Users of a pipette controller choose gravity delivery or powered blow-out with a sliding knob, which moves a small switch inside. Depths are outward from the switch's front face, heights from its slider.

- Slider: 1.5 mm square, 2.2 mm long, 2 mm travel, 2.5 N detent.
- Housing slot: 7.7 x 4 mm, centred 4.95 mm below. The housing's outside is about 5.8 mm out. Keep the slot covered in both positions.
- Behind: the switch's face, down to 1.75 mm below, and a fixed wall 13 mm wide, 0.05 mm out, 7.45 to 10.35 mm below.
- In front: two rails 2.15 mm out, 13 mm across their outer edges.
- Obstacles: a central block 6.4 mm wide, from 0.4 mm outward, its top 7.65 mm below; a circuit board 1.75 mm above.
- A finger may push the knob with 20 N.
- Wiped with 70% ethanol.
- Yearly need: 30,000.

The knob sits 4.95 mm below the slider it moves, so a plate has to join them and stay square under a 20 N push. Acetal, injection moulded, slides on the rails and tolerates ethanol.

- **Plate:** 1.8 mm thick, with 0.15 mm of play to the rails and to the wall behind. It is 15 mm long, the rails' 13 mm plus 2 mm of travel, so it always lies on both rails and covers the slot.
- **Legs:** a 9 mm notch clears the block by 0.3 mm at each end of the travel. The 3 mm legs beside it reach down over the wall. Without that support a push would tip the plate about the switch's lower edge, with 20 x 3.2 = 64 N mm levering on the slider.
- **Slider hole:** 1.46 mm square, a light press fit that leaves no lost motion.
- **Knob:** about 5 x 3.4 mm, which leaves 0.3 mm to the slot's end at full travel. The switch's own stop therefore meets a hard push along the slot first, which is to be tested. It stands about 1.4 mm proud, and two grooves across the travel give grip.

The part in FreeCAD (millimetres):

```python
"""Selector. Drawn from its inner face, with the knob along z and y up. Its legs straddle the central block.

The origin is the knob's centre, 4.95 mm below the slider and 0.2 mm out from the switch's front face.
"""

import math

import FreeCAD as App
import Part
from FreeCAD import Vector

DRAFT = 0.6
WHEEL_Z = -6.7
SLIDE_Z = -1.75
SLIDE_TRAVEL = 2
KNOB = (5, 3.4)
SELECTOR_T = 1.8
CARRIER_Z = -11.4
CARRIER_W = 13
HOLDER_W = 6.4


def centred_box(width, depth, height, y):
    return Part.makeBox(width, depth, height, Vector(-width / 2, y - depth / 2, 0))


def rectangle(width, depth, z):
    x, y = width / 2, depth / 2
    return Part.makePolygon([
        Vector(-x, -y, z), Vector(x, -y, z), Vector(x, y, z), Vector(-x, y, z), Vector(-x, -y, z),
    ])


plate = centred_box(CARRIER_W + SLIDE_TRAVEL, 11, SELECTOR_T, 0.9)
corners = [e for e in plate.Edges if e.BoundBox.ZLength > SELECTOR_T / 2]
plate = plate.makeFillet(1, corners)
plate = plate.cut(centred_box(HOLDER_W + SLIDE_TRAVEL + 0.6, 4.6, SELECTOR_T, CARRIER_Z - WHEEL_Z))
plate = plate.cut(centred_box(1.46, 1.46, SELECTOR_T, SLIDE_Z - WHEEL_Z))

inset = (7 - SELECTOR_T) * math.tan(math.radians(DRAFT))
knob = Part.makeLoft([
    rectangle(KNOB[0] + 0.05, KNOB[1], SELECTOR_T),
    rectangle(KNOB[0] + 0.05 - 2 * inset, KNOB[1] - 2 * inset, 7),
], True, True)
selector = plate.fuse(knob).removeSplitter()

for x in (-0.8, 0.8):
    selector = selector.cut(Part.makeCylinder(0.4, 5, Vector(x, -2.5, 7), Vector(0, 1, 0)))

result = selector
Part.show(result)
```
